Two motors drive a toy's rear wheels through two gear trains, one on each face of this frame. Datum: floor, mid-board, under the rear axle; X forwards, Y up, Z across.

Centres, alike on both faces (Z from the middle):
- axle gear (0, 20): hub 6.4 at Z 12.4, tapering to 6.14 at Z 0.1
- idler (-11.7, 22.5): bore 3.15, Z 12.4 to 16.2
- second gear (-17.3, 26.0), from Z 12.2; its 18.7 wheel, from Z 16.7, covers the idler's centre
- first gear (-22.7, 36.1), from Z 15.2

First and second gears run on 2 mm pins with feet at Z 8.8.

Motors, 20 x 15 x 25, each with a 6 mm nose and a 6.15 mm pinion already on its shaft: (-33.1, 40.9), face at Z +13.2, flats facing 155°; (-12.3, 40.9), face at -13.2, flats facing 25°.

Cases meet the rim at Z ±14.7 and screw on, with 2.2 x 6.5 thread-forming screws, at (-22.7, 49.4), (-11.8, 13.4), (-3.6, 32.2), joints at Z ±17.7. A stalled wheel puts 29 N on its idler. A speaker's back at (-37, 27.7), rising rearwards at 32.5°, needs pressing down on its foam gasket, over a grille. 100,000 yearly.

Every gear should stand located before a case goes on, so one ABS moulding carries both motors and all the centres. It is a 1.5 mm web with a rim and posts on both faces, parted at the web, so each mould half forms one face.

Each motor slides into a pocket from the face opposite its shaft, and a notch there lets its leads out. The pocket at (-12.3, 40.9) runs into the side of the +Z screw post at (-3.6, 32.2). If it and its lead-in stopped just above the rim, they would cut up to 0.6 mm into the post but leave its top whole, to overhang the cut and hook the mould. So the pocket's taper runs on past the post's top at Z 17.7, which takes 0.3 mm off its side, and the lead-in leaves out the post. Posts grip the feet of the 2 mm pins. A bore through the web carries both axle gears' hubs with 0.1 mm a side.

The idler turns on a moulded 3 mm stud. The second gear covers its end, so it can't be held there. With 29 N at 2.05 mm, bending is 60 N mm over 2.65 mm³, or 22 MPa, which ABS takes. To keep the post from leaning, four ribs, 1.25 mm thick at the root, tie it to the axle's bearing, the second gear's post, a screw post and a motor's sleeve.

A small foot on the rim presses on the speaker.

The model, in FreeCAD:

```python
"""Gear frame. A web with a rim, posts and studs on either side: every gear is located before a case goes on."""

import FreeCAD as App
import Part
from FreeCAD import Vector
from math import acos, atan2, copysign, cos, degrees, dist, radians, sin, tan


def polar(radius, angle, about=(0, 0)):
    return about[0] + radius * cos(radians(angle)), about[1] + radius * sin(radians(angle))


DRAFT = 0.75
RIB_DRAFT = 0.6
PEG_DRAFT = 3
THIN_WALL = 1.5
PLAY, SNUG = 0.1, 0.05                      # a side: sliding, and located
RIGHT, LEFT = 1, -1
HANDS = (RIGHT, LEFT)
PILOT_D = 1.76
BOSS_D = 4.5
PILOT_MAX = 13
LEAD_IN = 0.3
WHEEL_D = 40
AXLE_Z = WHEEL_D / 2
FLOOR_Z = 10.5
FLOOR_T = 1.6
TAIL_FROM = -22.5
TAIL_SLOPE = 32.5
SLOPE = App.Placement(Vector(0, TAIL_FROM, FLOOR_Z), App.Rotation(Vector(1, 0, 0), -TAIL_SLOPE))   # on the underside of the sloping wall that the speaker lies on, Z towards its back
SPEAKER_AT = (0, -17.8)
SPEAKER_H = 5
MODULE = 0.5
SHIFT = 0.3
PIN_D = 2
STUD_D = 3
MESH_IN = 0.05                              # centres stand this much close, as the bearings' play opens them
PINION = 10
WHEEL = 36
IDLER = 16
AXLE_GEAR = 32
MOTOR_D = 20
MOTOR_FLATS = 15
MOTOR_NOSE = (6, 1.6)


def apart(one, other):
    return MODULE * (one + other) / 2 - MESH_IN


def corner_angle(a, b, opposite):
    return degrees(acos((a * a + b * b - opposite * opposite) / (2 * a * b)))


AXLE_AT, SECOND_BEARING, SECOND_REACH, FIRST_BEARING, MOTOR_BEARING = (0, AXLE_Z), 161, 18.3, 118, {RIGHT: 155, LEFT: 25}
SECOND_AT = polar(SECOND_REACH, SECOND_BEARING, AXLE_AT)
IDLER_REACH = apart(PINION, IDLER) + SHIFT * MODULE
IDLER_AT = polar(IDLER_REACH, SECOND_BEARING - 180 - corner_angle(SECOND_REACH, IDLER_REACH, apart(IDLER, AXLE_GEAR)), SECOND_AT)
FIRST_AT = polar(apart(PINION, WHEEL), FIRST_BEARING, SECOND_AT)
MOTOR_AT = {h: polar(apart(PINION, WHEEL), MOTOR_BEARING[h], FIRST_AT) for h in HANDS}
MOTOR_FACE = 13.2
GEAR_FROM = 12.4
GEAR_TO = 16.2
SECOND_FROM = 16.7
FIRST_FROM = 19.7
FRAME_FACE = MOTOR_FACE + THIN_WALL
CASE_JOINT = 17.7
PINION_L = 4.5
END_PLAY = 0.15
GEAR_ROOM = 0.5
SLEEVE_ROOM = 0.15
GEAR_HUB_D = 6.4
CASE_SCREWS = ((-22.7, 49.4), (-11.8, 13.4), (-3.6, 32.2))
IDLER_TIES = (CASE_SCREWS[1], AXLE_AT, MOTOR_AT[LEFT], SECOND_AT)   # a rib runs from the idlers' posts towards each of these
TIE_ROOT, TIE_TOP = 1.25, GEAR_FROM - GEAR_ROOM
NOTCH_SIZE = 3
CASE_PIN_FROM = 8.8
PIN_GRIP = 0.03


def prism(corners, way):
    """A flat outline of corners, carried along way."""
    return Part.Face(Part.makePolygon(corners + corners[:1])).extrude(way)


def box(x0, x1, y0, y1, z0, z1, draft):
    """A block, drawn at z0, that narrows towards z1."""
    def ring(z, shrink):
        a, b, c, d = x0 + shrink, x1 - shrink, y0 + shrink, y1 - shrink
        return Part.makePolygon([Vector(a, c, z), Vector(b, c, z), Vector(b, d, z), Vector(a, d, z), Vector(a, c, z)])
    return Part.makeLoft([ring(z0, 0), ring(z1, abs(z1 - z0) * tan(radians(draft)))], True, True)


def pin(at, d, z0, z1, draft=0, seam_to=MOTOR_AT[LEFT]):
    """A round pin along Z, of diameter d at z0, that narrows towards z1. Its seam faces seam_to, where other features swallow it."""
    height = abs(z1 - z0)
    if draft:
        ends = [d / 2, d / 2 - height * tan(radians(draft))]
        low, high = ends if z1 > z0 else ends[::-1]
        solid = Part.makeCone(low, high, height)
    else:
        solid = Part.makeCylinder(d / 2, height)
    seam = degrees(atan2(seam_to[1] - at[1], seam_to[0] - at[0]))
    solid.Placement = App.Placement(Vector(*at, min(z0, z1)), App.Rotation(Vector(0, 0, 1), seam))
    return solid


def turned(profile, at=(0, 0), z=0):
    """A solid of revolution from corners (radius, height) about Z, stood at a point."""
    corners = [Vector(a, 0, b) for a, b in profile]
    solid = Part.Face(Part.makePolygon(corners + corners[:1])).revolve(Vector(0, 0, 0), Vector(0, 0, 1), 360)
    return solid.translated(Vector(*at, z))


def pilot(at, mouth, end, d=PILOT_D):
    """A led-in hole for a thread-forming screw, from the level of its mouth to that of its end."""
    r, way = d / 2, copysign(1, end - mouth)
    return turned([(0, -way), (r + 0.2, -way), (r + 0.2, 0), (r, way * 0.2), (r - abs(end - mouth) * tan(radians(RIB_DRAFT)), end - mouth), (0, end - mouth)], at, mouth)


def blind(at, d, mouth, end, lead=LEAD_IN):
    """A blind hole with a lead-in, from the level of its mouth to that of its end."""
    way = copysign(1, end - mouth)
    return turned([(0, mouth - way * 0.01), (d / 2 + lead, mouth - way * 0.01), (d / 2, mouth + way * lead), (d / 2, end), (0, end)], at)


MOTOR_SEAT = {h: App.Placement(Vector(*MOTOR_AT[h], 0), App.Rotation(Vector(0, 0, 1), MOTOR_BEARING[h])) for h in HANDS}
GEAR_PINS = {FIRST_AT: FIRST_FROM, SECOND_AT: SECOND_FROM}


def motor_outline(hand, grow, z0, z1, draft):
    r, flat_at = MOTOR_D / 2 + grow, MOTOR_FLATS / 2 + grow
    outline = pin((0, 0), 2 * r, z0, z1, draft, (1, 0)).common(box(-flat_at, flat_at, -20, 20, z0, z1, draft))
    return outline.transformed(MOTOR_SEAT[hand].toMatrix())


def sleeve(hand, skin, z0, z1, draft):
    return motor_outline(hand, SLEEVE_ROOM + skin, z0, z1, draft)


def drive_outline(skin, z0, z1, draft):
    """The wheel drive's outline, which follows its gears, motors and screws at the distance skin beyond their clearances."""
    rooms = [(AXLE_AT, AXLE_GEAR + 2), (SECOND_AT, WHEEL + 2 - 2 * SHIFT), (FIRST_AT, WHEEL + 2 - 2 * SHIFT), (IDLER_AT, IDLER + 18)]
    parts = [pin(at, MODULE * tips + 2 * (GEAR_ROOM + skin), z0, z1, draft) for at, tips in rooms]
    parts += [sleeve(h, skin, z0, z1, draft) for h in HANDS]
    parts.append(pin(polar(3.6, 217, CASE_SCREWS[2]), 8 + 2 * skin, z0, z1, draft))
    return parts[0].fuse(parts[1:]).removeSplitter()


def motor_lead_in(hand):
    """It widens the mouth of a motor's pocket."""
    mouth, lean = -hand * FRAME_FACE, (MOTOR_FACE + FRAME_FACE) * tan(radians(RIB_DRAFT))
    return motor_outline(hand, SNUG + lean + LEAD_IN, mouth, mouth + hand, 20)


def motor_pocket(hand):
    """It is open on the far face of the frame, where a notch lets the leads out.
    Its taper runs on past the screw posts' tops, so that none overhangs it and hooks the mould."""
    floor, mouth, half = hand * MOTOR_FACE, -hand * FRAME_FACE, NOTCH_SIZE / 2
    notch = box(MOTOR_FLATS / 2 - 1, MOTOR_FLATS / 2 + 3, -half, half, mouth + hand * NOTCH_SIZE, mouth - hand, -PEG_DRAFT)
    return [motor_outline(hand, SNUG, floor, -hand * (CASE_JOINT + 1), -RIB_DRAFT),
            notch.transformed(MOTOR_SEAT[hand].toMatrix())]


def speaker_pad():
    """The foot that presses the speaker's foam gasket on the grille, drawn in the gearbox's frame."""
    def spot(v, lift):
        p = SLOPE.multVec(Vector(0, SPEAKER_AT[1] + v, FLOOR_T + SPEAKER_H + lift))
        return Vector(p.y, p.z, -1.5)
    return prism([spot(-5, 0), spot(-2.6, 0), spot(-2.6, 3.8), spot(-5, 3)], Vector(0, 0, 3))


def idler_tie(towards):
    """A rib through the web that braces both idlers' posts against a neighbour: no case can hold a stud's end, which lies under the second gear."""
    start = Vector(*IDLER_AT, 0)
    way = Vector(*towards, 0) - start
    length = dist(IDLER_AT, towards)
    side = Vector(-way.y / length, way.x / length, 0)
    root, top = TIE_ROOT / 2, TIE_ROOT / 2 - TIE_TOP * tan(radians(RIB_DRAFT))
    outline = [(top, -TIE_TOP), (root, 0), (top, TIE_TOP), (-top, TIE_TOP), (-root, 0), (-top, -TIE_TOP)]
    return prism([start + side * a + Vector(0, 0, b) for a, b in outline], way)


web, seat = THIN_WALL / 2, GEAR_FROM - END_PLAY
frame = drive_outline(THIN_WALL, FRAME_FACE, 0, -DRAFT).fuse(drive_outline(THIN_WALL, -FRAME_FACE, 0, -DRAFT)).removeSplitter()
frame = frame.cut([drive_outline(0, h * FRAME_FACE, h * web, DRAFT) for h in HANDS]).removeSplitter()
frame = frame.fuse([sleeve(motor, THIN_WALL - SNUG, h * FRAME_FACE, 0, -DRAFT) for motor in HANDS for h in HANDS]).removeSplitter()
frame = frame.cut([motor_lead_in(h) for h in HANDS]).removeSplitter()   # before the screw posts are added, as one of them stands in a lead-in
for h in HANDS:
    posts = [pin(FIRST_AT, 5.6, h * (FIRST_FROM - PINION_L - END_PLAY), 0, -DRAFT), pin(SECOND_AT, 4.4, h * (SECOND_FROM - PINION_L - END_PLAY), 0, -DRAFT),
             pin(IDLER_AT, STUD_D + 1, h * seat, 0, -DRAFT), pin(AXLE_AT, GEAR_HUB_D + 3, h * seat, 0, -DRAFT),
             *(pin(at, BOSS_D, h * CASE_JOINT, 0, -DRAFT) for at in CASE_SCREWS)]
    frame = frame.fuse(posts).removeSplitter()
    r, top = STUD_D / 2, GEAR_TO + END_PLAY
    stud = turned([(0, h * seat), (r, h * seat), (r, h * (top - LEAD_IN)), (r - LEAD_IN, h * top), (0, h * top)], IDLER_AT)
    frame = frame.fuse(stud).removeSplitter()
frame = frame.fuse([idler_tie(at) for at in IDLER_TIES]).removeSplitter()
frame = frame.fuse(speaker_pad()).removeSplitter()
for h in HANDS:
    frame = frame.cut([*motor_pocket(h), pin(MOTOR_AT[h], MOTOR_NOSE[0] + 0.6, h * (MOTOR_FACE - 1), h * (FRAME_FACE + 1))]).removeSplitter()
    r = GEAR_HUB_D / 2 + PLAY
    holes = [turned([(0, 0), (r - seat * tan(radians(RIB_DRAFT)), 0), (r, h * (seat - LEAD_IN)), (r + LEAD_IN, h * seat), (0, h * seat)], AXLE_AT),
             *(blind(at, PIN_D - PIN_GRIP, h * (face - PINION_L - END_PLAY), h * CASE_PIN_FROM) for at, face in GEAR_PINS.items()),
             *(pilot(at, h * CASE_JOINT, h * (CASE_JOINT - PILOT_MAX)) for at in CASE_SCREWS)]
    frame = frame.cut(holes).removeSplitter()
    for at in GEAR_PINS:   # a pin is gripped at its foot, and its post is cored below it
        frame = frame.cut([pin(at, PIN_D - PIN_GRIP, h * (CASE_PIN_FROM + 3), h * CASE_JOINT, -DRAFT),
                           pin(at, PIN_D - 0.5, h * CASE_PIN_FROM, h * web, DRAFT)]).removeSplitter()

result = frame
Part.show(result)
```
